Please design the upper closure of a folding camera drone's body. Datum: ground z 0, centre line x 0, nose toward −y; mm.

- Tub below: rim at z 44.3, wall 1.3, half outline (18.5, −80), (31, −69), (33.8, −41), (33.8, −30), (23.9, −17), (23.9, 0), (25.4, 22), (25.4, 52.4), (24.3, 54); all corners but the last are rounded, to 4, 5, 30, 7, 14, 60, 60 and 4.
- Screws come from below at (±26.6, −47.5), joint at z 42.9, and (±15, 48), joint at z 37.7.
- Arm hinges at (±27.5, −35): a 4.0 journal from z 43.7 to 45.1, a thrust face at z 45.9, and a stem to the lower journal at z 33, with a screw from below. A spring round the stem presses the arm up against the thrust face with 24 N, and with 50 N in mid-fold. The arms, top at z 46, swing 111° rearward.
- Satellite board, 28 square, centre (0, 5), top at z 49.4, holes 23 apart, aerial 4.2 high.
- Button, 8 across, at (0, −29), flange top at z 51.7.

A landing puts 78 N sideways on a journal. Outdoors; every gram counts. 30,000 a year.

The satellite aerial must see through this cover, which rules out metal. Moulded ABS does, and also forms journals and bosses in one shot.

The wall is 0.95 mm, for mass. The roof is arched, and a crown rises to z 55.6, just enough to clear the aerial's top at 53.6. The shell parts at its rim. Nine short tabs reach 1.2 mm into the tub with 0.15 mm of room and locate it.

Each hinge post grows from a ribbed ring and not from a solid block 8.6 mm across, so that only thin walls and its own core, 4 mm thick, meet the roof. That core is still four times the wall, and so are the two tail screw bosses, which are solid above z 43.3: look for sink marks over all four on the first mouldings. At the journal, 78 N with 1.6 mm of lever gives 125 N mm on 6.3 mm³, or 20 MPa. The stem goes down to the lower journal, so its screw ties the two together. Crossed ribs join the nose bosses to hinge and roof. A collar guides the button, and four posts carry the satellite board.

The part in build123d (millimetres):

```python
"""Top shell."""

import math
from bisect import bisect
from functools import cache
from itertools import accumulate
from build123d import *

CUT, KEEP = Mode.SUBTRACT, Mode.INTERSECT
SIDES = (1, -1)
WALL = 1
BODY_WALL = 1.3
SHELL_WALL = 0.95
RIB = 0.9
LIP_GAP, LIP_H = 0.15, 1.2
CORNER_R, FOOT_R = 0.5, 0.3  # inside corners between walls, and at the foot of a rib or boss
SMALL = dict(d=1.4, pilot=1.1, clear=1.6, boss=3.2, head=3.1)
LARGE = dict(d=1.7, pilot=1.35, clear=1.9, boss=3.8, head=3.7)
MOTOR_X = 95
MOTOR_Y = 75
FRONT_HINGE, REAR_HINGE = (27.5, -35, 34.3), (32.5, 35, 6.3)  # z: the arm's underside
FRONT_SWEEP, REAR_SWEEP = (math.degrees(math.atan2(MOTOR_Y - abs(y), MOTOR_X - x)) for x, y, z in (FRONT_HINGE, REAR_HINGE))
FRONT_FOLD, REAR_FOLD = 111, 120
RIM_Z = 44.3
NOSE_Y = -80
TAIL_Y = 54
SHELL_TABS = [(-7, 7, NOSE_Y - 1, NOSE_Y + 4), *((side * 20, side * 40, y, y + 7) for side in SIDES for y in (-64, -9, 12, 42))]
BAND = [(18.5, NOSE_Y, 4), (31, -69, 5), (33.8, -41, 30), (33.8, -30, 7), (23.9, -17, 14), (23.9, 0, 60), (25.4, 22, 60), (25.4, 52.4, 4), (20, 60, 3)]
ROOF = [(-84, 46.2, -0.7), (-64, 49.3, -2.7), (-44, 51.3, -4.5), (-24, 51.9, -4.9), (-4, 51.9, -4.9), (16, 51.7, -4.9), (36, 50.9, -4.7), (56, 49, -4)]  # y, middle z, rise at ARCH_X
ARCH_X = 37
HINGE_ROOF = (48.6, 0.19)  # the middle of the roof's wall over a front hinge, and its fall
CROWN_BASE = 42
CROWN = [(-77.7, 17.5, 46.6, 6), (-68, 21.5, 50.5, 3.6), (-56, 21.5, 52.9, 2.7), (-42, 21.3, 54.5, 2.4), (-24, 20.8, 55.3, 3.2), (-2, 20.3, 55.4, 5.2), (16, 20.3, 55.6, 5.8), (32, 20, 54.5, 5.8), (44, 19.5, 51.8, 5), (51.5, 19, 47.4, 4.5)]  # y, half width, top, fullness
BUTTON_Y = -29
BUTTON_D = 8
BUTTON_Z = 52
NOSE_SCREW = (26.6, -47.5)
TAIL_SCREW = (15, 48)
NOSE_JOINT = RIM_Z - 1.4
GPS_Y, GPS_PITCH = 5, 23
DECK_Z = 35
GPS_Z = 48.6
GPS_T = 0.8
ARM_H = 11.7
ARM_HALF = 5.2
ARM_SEAM = 2.6
BARREL_R = 6.5
BARREL_H = 10.8
SEAT_GAP = 0.35
POST_D, POST_TIP, POST_END, SEAT_D = 4, 3.4, -1.3, 8.6  # upper journal, its stem, and the thrust ring round it
SHIM_T = 0.8
CAM_DISC = (1.15, 2.1)
SPRING_L = 7.3


def polar(r, angle, centre=(0, 0)):
    return centre[0] + r * math.cos(math.radians(angle)), centre[1] + r * math.sin(math.radians(angle))


def lean(height, angle):
    return abs(height) * math.tan(math.radians(angle))


def pair(*places):
    """Each place, and its mirror image across x = 0."""
    return [(side * p[0], *p[1:]) for p in places for side in SIDES]


def whole(half):
    """The closed outline of a half that runs from nose to tail on the +x side."""
    return [*half, *((-x, y, r) for x, y, r in reversed(half))]


def oblong(x0, x1, y0, y1, r=0):
    (x0, x1), (y0, y1) = sorted((x0, x1)), sorted((y0, y1))
    return [(x0, y0, r), (x1, y0, r), (x1, y1, r), (x0, y1, r)]


def belt(circles, z=0):
    """The face inside a line drawn anticlockwise round circles (x, y, r); a negative r is a hollow curve."""
    ahead = [*circles[1:], circles[0]]
    normals = [math.degrees(math.atan2(b[1] - a[1], b[0] - a[0]) - math.acos((a[2] - b[2]) / math.dist(a[:2], b[:2]))) for a, b in zip(circles, ahead)]
    edges = []
    for k, (a, b) in enumerate(zip(circles, ahead)):
        before, after = normals[k - 1], normals[k]
        turn = (after - before) % 360 if a[2] > 0 else -((before - after) % 360)
        if a[2]:
            edges.append(Edge.make_three_point_arc(*((*polar(a[2], before + turn * f, a), z) for f in (0, 0.5, 1))))
        edges.append(Edge.make_line((*polar(a[2], after, a), z), (*polar(b[2], after, b), z)))
    return Face(Wire(edges))


def outline(corners, z=0, inset=0):
    """The face inside a polygon of corners (x, y, radius), drawn in by inset."""
    if sum(a[0] * b[1] - a[1] * b[0] for a, b in zip(corners, [*corners[1:], corners[0]])) < 0:
        corners = corners[::-1]
    circles = []
    for k, (x, y, r) in enumerate(corners):
        here = Vector(x, y)
        u, v = (here - Vector(corners[k - 1][:2])).normalized(), (Vector(corners[(k + 1) % len(corners)][:2]) - here).normalized()
        way = math.copysign(1, u.cross(v).Z)
        radius = way * max(r - way * inset, 0.2) if r else 0
        centre = here + Vector(-u.Y - v.Y, u.X + v.X) * ((inset + radius) / (1 + u.dot(v)))
        circles.append((centre.X, centre.Y, radius))
    return belt(circles, z)


def pad(corners, z0, z1, draft=0, inset=0, on=Plane.XY, mode=Mode.ADD):
    """An outline raised from z0 to z1, narrowing by its draft."""
    if not draft:
        return extrude(on * outline(corners, z0, inset), z1 - z0, dir=on.z_dir, mode=mode)
    return loft([on * outline(corners, z0, inset), on * outline(corners, z1, inset + lean(z1 - z0, draft))], ruled=True, mode=mode)


def rounds(places, z0, z1, d, draft=0, on=Plane.XY, mode=Mode.ADD):
    """Bosses or holes of diameter d at z1, wider toward z0 by their draft."""
    feet = [Plane(on.from_local_coords((p[0], p[1], z0)), x_dir=on.x_dir, z_dir=on.z_dir * math.copysign(1, z1 - z0)).location for p in places]
    with Locations(*feet):
        stand = (Align.CENTER, Align.CENTER, Align.MIN)
        if draft:
            Cone(d / 2 + lean(z1 - z0, draft), d / 2, abs(z1 - z0), align=stand, mode=mode)
        else:
            Cylinder(d / 2, abs(z1 - z0), align=stand, mode=mode)


def turned(profile, at=Location(), mode=Mode.ADD):
    """A profile of (r, z) revolved about the z axis of at."""
    section = at * Plane.XZ.location * Face(Wire.make_polygon([(r, z, 0) for r, z in profile]))
    return revolve(section, Axis(at.position, Plane(at).z_dir), mode=mode)


def seats(places, z0, z1, d, lead=0.3, on=Plane.XY, draft=0):
    """Blind holes from their mouth at z0 to z1, with a lead-in."""
    way, taper = math.copysign(1, z1 - z0), lean(z1 - z0, draft) / 2
    profile = [(0, z0), (d / 2 + lead, z0), (d / 2 + taper, z0 + way * lead), (d / 2 - taper, z1), (0, z1)]
    add([turned(profile, on.location * Pos(p[0], p[1]), Mode.PRIVATE) for p in places], mode=CUT)


def pilots(places, z0, z1, size, on=Plane.XY):
    """Cored holes for thread-forming screws."""
    seats(places, z0, z1, size["pilot"], 0.2, on, 0.7)


def creases(builder, hollow=True, y=(-99, 99), z=(-99, 99)):
    """The sharp edges within those bounds that lie in a hollow; or those on a ridge, which in a room are the inside corners of its piece."""
    met = {}
    for face in builder.faces():
        for edge in face.edges().filter_by_position(Axis.Y, *y).filter_by_position(Axis.Z, *z):
            met.setdefault(edge, []).append((face, edge))
    turn = lambda a, b: a[0].normal_at(a[1] @ 0.5).cross(b[0].normal_at(a[1] @ 0.5)).dot(a[1] % 0.5)
    return ShapeList(edge for edge, sides in met.items() if len(sides) == 2 and edge.length > 0.01 and turn(*sides) * (-1 if hollow else 1) > 0.4)


def within(point, bounds):
    (x0, x1), (y0, y1) = sorted(bounds[:2]), sorted(bounds[2:])
    return x0 <= point.X <= x1 and y0 <= point.Y <= y1


def sector(r0, r1, a0, a1):
    """The face of a ring between two angles."""
    inner, outer = ([(*polar(r, a), 0) for a in (a0, (a0 + a1) / 2, a1)] for r in (r0, r1))
    return Face(Wire([Edge.make_three_point_arc(*outer), Edge.make_line(outer[2], inner[2]), Edge.make_three_point_arc(*inner[::-1]), Edge.make_line(inner[0], outer[0])]))


def flowing(rows, count):
    """Rows at even steps, on curves that pass through the given ones and never overshoot."""
    rates = [[(v - u) / (b[0] - a[0]) for u, v in zip(a, b)] for a, b in zip(rows, rows[1:])]
    slopes = [rates[0], *([2 * p * q / (p + q) if p * q > 0 else 0 for p, q in zip(a, b)] for a, b in zip(rates, rates[1:])), rates[-1]]
    out = []
    for i in range(count):
        s = rows[0][0] + (rows[-1][0] - rows[0][0]) * i / (count - 1)
        k = min(bisect([r[0] for r in rows], s) - 1, len(rows) - 2)
        h = rows[k + 1][0] - rows[k][0]
        t = (s - rows[k][0]) / h
        out.append([(1 + 2 * t) * (1 - t) ** 2 * a + t * (1 - t) ** 2 * h * p + t * t * (3 - 2 * t) * b + t * t * (t - 1) * h * q for a, b, p, q in zip(rows[k], rows[k + 1], slopes[k], slopes[k + 1])])
    return out


def arch(y, z, rise, base):
    """A section across the body: a shallow curve at z, closed at the height base."""
    x = ARCH_X + 5
    edge = z + rise * (x / ARCH_X) ** 2
    curve = Edge.make_bezier((-x, y, edge), (0, y, 2 * z - edge), (x, y, edge))
    return Face(Wire([curve, *Wire.make_polygon([(x, y, edge), (x, y, base), (-x, y, base), (-x, y, edge)], close=False).edges()]))


def hump(y, half, top, fullness):
    """A section of the crown: half a superellipse on CROWN_BASE."""
    turns = [k * math.pi / 400 for k in range(401)]
    fine = [Vector(half * math.copysign(abs(math.cos(t)) ** (2 / fullness), math.cos(t)), y, CROWN_BASE + (top - CROWN_BASE) * round(math.sin(t), 12) ** (2 / fullness)) for t in turns]
    run = [0, *accumulate((b - a).length for a, b in zip(fine, fine[1:]))]
    spots = [(bisect(run, s := run[-1] * k / 20) - 1, s) for k in range(1, 20)]
    points = [fine[0], *(fine[i] + (fine[i + 1] - fine[i]) * ((s - run[i]) / (run[i + 1] - run[i])) for i, s in spots), fine[-1]]
    return Face(Wire([Edge.make_spline(points, parameters=list(range(21))), Edge.make_line(fine[-1], fine[0])]))


def trim_tail(y, z, draft):
    """Cuts off what lies behind a plane through y and z, which leans back by its draft."""
    split(bisect_by=Plane((0, y, z), z_dir=(0, *polar(1, -draft))), keep=Keep.BOTTOM)


def hinge_plane(front, side):
    """Where an open arm lies: origin on its hinge, at its underside, x along it."""
    (x, y, z), sweep = (FRONT_HINGE, -FRONT_SWEEP) if front else (REAR_HINGE, REAR_SWEEP)
    along = polar(1, sweep)
    return Plane((side * x, y, z), x_dir=(side * along[0], along[1], 0), z_dir=(0, 0, 1))


def fold_way(front, side):
    """1 if the arm folds anticlockwise, seen from above."""
    return side if front else -side


def fold_angle(front):
    return FRONT_FOLD if front else REAR_FOLD


def arm_slot(front, side, z0, z1, draft):
    """The room that an arm sweeps. Its two straight sides stand clear of the arm, which stops against the tub."""
    way, fold, reach, least = fold_way(front, side), fold_angle(front), 24, 0.6
    half = ARM_HALF + 0.03 - lean(ARM_SEAM + SEAT_GAP, draft - least)  # with a draft of 0.6, as here: 0.03 more than half the arm's width at its seam
    stop = lambda angle, hand: [polar(half, angle + hand * 90, polar(u, angle)) for u in (0, reach)][::-hand]
    corners = [*stop(0, -1), polar(reach + 8, fold / 2), *stop(fold, 1)]
    with BuildPart(mode=Mode.PRIVATE) as slot:
        pad([(x, way * y, 0) for x, y in corners], z0, z1, -draft)
        for k in range(2):
            loft([belt([(0, 0, BARREL_R + 0.3 + grow), (*polar(6, way * fold * k), half - 0.13 + grow)], z) for z, grow in ((z0, 0), (z1, lean(z1 - z0, least)))], ruled=True)
    add(hinge_plane(front, side).location * slot.part, mode=CUT)


def hinge_post(front, side, roof, slope):
    """The upper journal in its ribbed thrust ring, under a roof that falls outward. Its stem reaches down to the lower journal, so that the screw takes the spring's force."""
    on, thrust, land = hinge_plane(front, side), BARREL_H + SHIM_T, CAM_DISC[1] + SPRING_L
    top = roof - on.origin.Z + 1.5
    with BuildPart(mode=Mode.PRIVATE) as post:
        turned([(0, POST_END), (POST_TIP / 2 - 0.3, POST_END), (POST_TIP / 2, POST_END + 0.3), (POST_TIP / 2 + lean(land - POST_END, 0.55), land - 0.5), (POST_D / 2, land - 0.1),
                (POST_D / 2, thrust), (SEAT_D / 2, thrust), (SEAT_D / 2 + lean(top - thrust, 0.6), top), (0, top)])
        for start in range(0, 360, 90):
            loft([Pos(0, 0, z) * sector(POST_D / 2 + 0.05 + grow, SEAT_D / 2 - WALL - grow, start + 9 + 30 * grow, start + 81 - 30 * grow) for z, grow in ((thrust, 0), (top, lean(top - thrust, 0.6)))], ruled=True, mode=CUT)
        pilots([(0, 0)], POST_END, POST_END + 5.6, LARGE)
    add((on.location * post.part).split(Plane((on.origin.X, on.origin.Y, roof), z_dir=(side * slope, 0, 1)), keep=Keep.BOTTOM))


@cache
def top_skin(wall=0.0):
    """The top shell: an arched roof, and the crown that grows out of it."""
    skirt = 1.1 * wall
    with BuildPart() as top:
        pad(whole(BAND), RIM_Z - 2 * bool(wall), 60, 2, wall and skirt - lean(2, 2))
        loft([arch(y, z - wall * 1.03, rise, CROWN_BASE - 4) for y, z, rise in ROOF], mode=KEEP)
        fillet(top.faces().sort_by(Axis.Z)[-1].edges(), 1.9 - wall)
        trim_tail(TAIL_Y - skirt, RIM_Z, -1)
        if wall == SHELL_WALL:
            fillet(creases(top, False, z=(RIM_Z - 1, 60)), CORNER_R)
    with BuildPart() as crown:
        loft([hump(y, half - wall * 1.03, z - wall * (1.05 + 0.2 * ((y + 12) / 64) ** 4), n) for y, half, z, n in flowing(CROWN, 22)])
        split(bisect_by=Plane.XY.offset(RIM_Z + 0.2))
        add(top.part)
    return crown.part


def gps_screws():
    return pair(*((GPS_PITCH / 2, GPS_Y + way * GPS_PITCH / 2) for way in SIDES))


with BuildPart() as tabs:
    pad(whole(BAND), RIM_Z, 52, 2, SHELL_WALL / 2)
    add(top_skin(SHELL_WALL / 2), mode=KEEP)
    pad(whole(BAND), RIM_Z + 0.01, RIM_Z - LIP_H, 0, BODY_WALL + LIP_GAP)
    pad(whole(BAND), RIM_Z - LIP_H, 52, 0.6, BODY_WALL + LIP_GAP + RIB, mode=CUT)
    add(Part() + [pad(oblong(*tab), 53, RIM_Z - 2, 0.6, mode=Mode.PRIVATE) for tab in SHELL_TABS], mode=KEEP)
with BuildPart() as room:
    add(top_skin(SHELL_WALL))
    rounds(gps_screws(), 57, GPS_Z + GPS_T, SMALL["boss"], 0.6, mode=CUT)
    rounds([(0, BUTTON_Y)], 57, BUTTON_Z, BUTTON_D + 2.4, 1, mode=CUT)
    fillet(creases(room, False, z=(BUTTON_Z + 0.1, 60)), FOOT_R)
    rounds(pair(NOSE_SCREW, TAIL_SCREW), 57, RIM_Z - 1, LARGE["boss"], 0.6, mode=CUT)
    # ribs that tie the nose bosses to the hinges and to the roof
    for x, y in pair(NOSE_SCREW):
        pad(oblong(x - RIB / 2, x + RIB / 2, y - 7, FRONT_HINGE[1] - SEAT_D / 2 + SHELL_WALL / 2), RIM_Z - 0.6, 57, -0.55, mode=CUT)
        pad(oblong(x * 0.72, x * 1.25, y - RIB / 2, y + RIB / 2), RIM_Z - 0.6, 57, -0.55, mode=CUT)
    fillet(creases(room, False, y=(-60, FRONT_HINGE[1]), z=(RIM_Z, 60)), FOOT_R)
with BuildPart() as shell:
    add(top_skin())
    add(room.part, mode=CUT)
    add(tabs.part)
    # the tabs' roots
    fillet([e for e in creases(shell, z=(RIM_Z + 0.1, 60)) if e.length < 20 and any(within(e.center(), tab) for tab in SHELL_TABS)], FOOT_R)
    for side in SIDES:
        arm_slot(True, side, ARM_H + 0.25, 6, 0.6)
        hinge_post(True, side, *HINGE_ROOF)
    for place, z, depth in ((NOSE_SCREW, NOSE_JOINT, 4.6), (TAIL_SCREW, DECK_Z + 2.7, 5.6)):
        rounds(pair(place), RIM_Z + 0.5, z, LARGE["boss"] - 0.2, 0.6)
        pilots(pair(place), z, z + depth, LARGE)
    pilots(gps_screws(), GPS_Z + GPS_T, GPS_Z + GPS_T + 4.5, SMALL)
    seats([(0, BUTTON_Y)], BUTTON_Z, 58, BUTTON_D + 0.35, 0.4)

result = shell.part
```
